- One of a pair of contacts by which a pool robot feels whether it is under water: short pulses pass from one to the other.
- Sits in a plastic post on a sealed housing. The post's top is 7.2 mm across. Its hole is 8 mm long, 3.2 mm wide at the top and 3.35 mm at the bottom, where it opens into the dry room.
- Inside, a thin lead (26 AWG) must be attached.
- No water may pass at 3 m depth.
- Chlorinated water on the outer end, for years.
- 80,000 a year are needed.

Chlorinated water calls for 316 stainless. The shape is a plain headed pin, and at this volume cold heading from wire makes it with almost no waste.

The 3 mm shank leaves 0.1 to 0.2 mm all round in the hole, a thin gap that epoxy fills and seals. The head, 5.5 mm across and 1.5 mm high, rests on the post. Water pressure pushes it onto its seat rather than out, and it gives the water a broad contact face. It stays inside the post's 7.2 mm top.

At 14 mm the shank passes the 8 mm hole and stands 6 mm into the dry room, enough for a crimped sleeve on the lead. A chamfered tip helps the pin into the hole.

CAD program (build123d, mm):

```python
"""Electrode."""

from build123d import *

ELECTRODE_D = 3
ELECTRODE_L = 14
ELECTRODE_HEAD = (5.5, 1.5)


def outline(points, plane=Plane.XY):
    """A closed sketch through the points; a pair (through, to) is an arc."""
    with BuildSketch(plane) as sketch:
        with BuildLine():
            here = points[0]
            for step in [*points[1:], points[0]]:
                if isinstance(step[0], tuple):
                    ThreePointArc(here, *step)
                    here = step[1]
                elif step != here:
                    Line(here, step)
                    here = step
        make_face()
    face = sketch.sketch.face()
    return face if face.normal_at().dot(plane.z_dir) > 0 else -face


def turn(points, mode=Mode.ADD):
    """Revolves a profile of (r, z) about z."""
    revolve(outline(points, Plane.XZ), Axis.Z, mode=mode)


def pin_profile(d, length, head):
    """A headed pin: the head stands on z = 0 and the shank points down."""
    r, (across, high) = d / 2, head
    return [(0, -length), (r - 0.4, -length), (r, 0.7 - length), (r, 0), (across / 2, 0), (across / 2, high - 0.5), (across / 2 - 0.6, high), (0, high)]


with BuildPart() as electrode:
    turn(pin_profile(ELECTRODE_D, ELECTRODE_L, ELECTRODE_HEAD))

result = electrode.part
```
